- Carries one driven wheel of a small soccer robot. The wheel turns; this part stands still.
- Datum: the outer face of the upright mounting plate, which is 6 mm thick with a reamed 5 mm hole. Both sides of the plate can be reached.
- The wheel has two ball bearings, 5 x 11 x 5 mm, side by side. Their inner rings must sit from 3.5 to 13.5 mm out and be clamped there.
- A gear turns with the wheel. It starts 1.5 mm out, and its bore is 9 mm up to the bearings.
- Load at the tread, 12.5 mm out: 12 N upward and 16 N of drive force at right angles to it. The motor's pinion also pushes on the gear's teeth with 20 N, 3.6 mm out.
- Indoors, on carpet. The wheel must come off with one hand tool.
- 64 a year.

The two loads at the tread add to 20 N, which is 250 N mm at the plate. The pinion's push adds 72 N mm at most, which makes 322 N mm. A 5 mm axle with an M3 thread inside sees about 30 MPa there, so free-cutting 303 stainless is strong enough. It turns cleanly and needs no coating.

A 10 mm flange, 1 mm thick, seats on the plate and stays 0.5 mm short of the gear. From it a 6.8 mm collar runs out to 3.5 mm. It is small enough to touch only the bearing's inner ring, and clears the gear's bore by 1.1 mm all round.

Spigot and bearing seat are 4.99 mm, a sliding fit. The spigot is 5.5 mm long in the 6 mm plate, and the outer end stops at 13.3 mm, 0.2 mm short of the bearings. So a washer at each end clamps the plate or the rings and never bottoms on the axle. Both ends are tapped M3, 7 mm deep, from one 2.5 mm through hole.

The model, in CadQuery:

```python
"""Stub axle."""

import cadquery as cq

PITCH = {2: 0.4, 2.5: 0.45, 3: 0.5, 4: 0.7}
LEAD_IN = 0.3
MOUNT_R, MOUNT_T = 62.5, 6
MOUNT_FACE = MOUNT_R + MOUNT_T
GEAR_R, GEAR_W = 70, 4.5
HUB_R = GEAR_R + GEAR_W
HUB_W = 7.5
COVER_R = HUB_R + HUB_W
WHEEL_BEARING = (5, 11, 5)  # 685: bore, outside, width
BEARING_R = COVER_R - 2 * WHEEL_BEARING[2]
AXLE_SPIGOT, AXLE_FLANGE, AXLE_FLANGE_T, AXLE_COLLAR, AXLE_L, AXLE_TAP = 5.5, 10, 1, 6.8, 13.3, 7


def turned(profile):
    """A solid of revolution about z from (diameter, z) points."""
    return (
        cq.Workplane("XZ")
        .polyline([(d / 2, z) for d, z in profile])
        .close()
        .revolve(360, (0, 0), (0, 1))
    )


AXLE_D = WHEEL_BEARING[0] - 0.01
AXLE_SHOULDER = BEARING_R - MOUNT_FACE
AXLE_PROFILE = [(AXLE_D - 2 * LEAD_IN, -AXLE_SPIGOT), (AXLE_D, LEAD_IN - AXLE_SPIGOT), (AXLE_D, 0), (AXLE_FLANGE, 0), (AXLE_FLANGE, AXLE_FLANGE_T), (AXLE_COLLAR, AXLE_FLANGE_T),
                (AXLE_COLLAR, AXLE_SHOULDER), (AXLE_D, AXLE_SHOULDER), (AXLE_D, AXLE_L - LEAD_IN), (AXLE_D - 2 * LEAD_IN, AXLE_L)]

axle = (
    turned([(3 - PITCH[3], -AXLE_SPIGOT), *AXLE_PROFILE, (3 - PITCH[3], AXLE_L)])
    .cut(cq.Workplane("XY").workplane(offset=-AXLE_SPIGOT).circle(3 / 2).extrude(AXLE_TAP))
    .cut(cq.Workplane("XY").workplane(offset=AXLE_L).circle(3 / 2).extrude(-AXLE_TAP))
)

result = axle
```
